A spring brake on a 3,000 rpm pinion shaft squeezes this disc between two flat steel faces with 360 N, and must hold at least 4.8 N m. The disc turns with a hub of hexagonal section, 22 mm across flats and 24.4 mm over its turned corners, and slides freely along it. The steel faces have bores of 40.3 and 28 mm. Three screw heads, 3.5 mm high, stand between them and leave a 63 mm circle free; the faces must never close onto those heads as the disc wears. It runs dry, 3,000 a year.

Torque depends on friction and radius, so the rubbing is kept at the rim. The disc is 61 mm across, and both faces are sunk 0.5 mm inside 44 mm. With a mean radius of 26.5 mm and friction of 0.30, it holds 2 x 0.30 x 360 x 0.0265 = 5.7 N m. The pressure is 360/1,400 = 0.26 MPa.

A phenolic friction compound rubs on both sides without a steel carrier. It is hot-pressed with its hexagon and hollows, then faced to 5 mm, which leaves 1.5 mm above the screw heads. That margin wears away, and nothing in the disc stops it: at 3.5 mm the faces would rest on the heads and the brake would not hold. The disc is therefore measured whenever the brake's gap is reset, and replaced at 4 mm, with 0.5 mm still above the heads; the drawing and the service sheet give this limit. The gap is reset after 0.15 mm of wear, so a disc left in at just over 4 mm still keeps the faces 0.35 mm off the heads until the next reset. At 4 mm the hollows are worn away too, and the steel faces rub right in to their bores, at mean radii of 25.3 and 22.3 mm. The disc then holds 0.30 x 360 x (0.0253 + 0.0223) = 5.1 N m, still above 4.8.

The hexagon measures 22.3 mm at its narrow end and opens with 1 degree of draft, so the disc slides. Its corners are rounded to 1.5 mm and still clear the hub's.

The part in build123d (millimetres):

```python
"""Friction disc. stock: what the pressing has on each face."""

import math
from build123d import *

DISC_T = 5  # when new; replaced at 4, since at 3.5 the steel faces would rest on the screw heads
DISC_D = 61
LINING_BORE, DISC_RELIEF = 44, 0.5  # only the rim of the disc rubs
HUB_AF = 22
HUB_PLAY = 0.3


def lean(height, draft):
    """What a diameter gains or loses by its draft."""
    return 2 * abs(height) * math.tan(math.radians(draft))


def half_section(outline):
    """The half section of a round piece, from its rows."""
    with BuildSketch(mode=Mode.PRIVATE) as section:
        points = [(row[0] / 2, row[1]) for row in outline]
        with BuildLine():
            Polyline(*points, close=True)
        make_face()
        for row, point in zip(outline, points):
            corner = section.vertices().sort_by_distance((*point, 0))[0]
            if len(row) == 3:
                chamfer(corner, row[2])
            elif len(row) == 4:
                fillet(corner, row[3])
    return Plane.XZ * section.sketch


def on_axis(rows):
    """An outline that is closed along the axis."""
    return [(0, rows[0][1]), *rows, (0, rows[-1][1])]


def level(z):
    return Plane.XY.offset(z)


stock = 0

with BuildPart() as disc:
    with BuildSketch(level(DISC_T / 2)):
        Circle(DISC_D / 2)
    extrude(amount=DISC_T / 2 + stock, both=True, taper=1)
    with BuildSketch(level(-stock)) as hole:
        RegularPolygon((HUB_AF + HUB_PLAY + lean(DISC_T + stock, 1)) / 2, 6, major_radius=False)
        fillet(hole.vertices(), 1.5)
    extrude(amount=DISC_T + 2 * stock, taper=1, mode=Mode.SUBTRACT)
    for z, way in ((0, 1), (DISC_T, -1)):
        revolve(half_section(on_axis([(LINING_BORE + 2 * stock, z - way * stock), (LINING_BORE - 2 * DISC_RELIEF, z + way * DISC_RELIEF)])), Axis.Z, mode=Mode.SUBTRACT)

result = disc.part
```
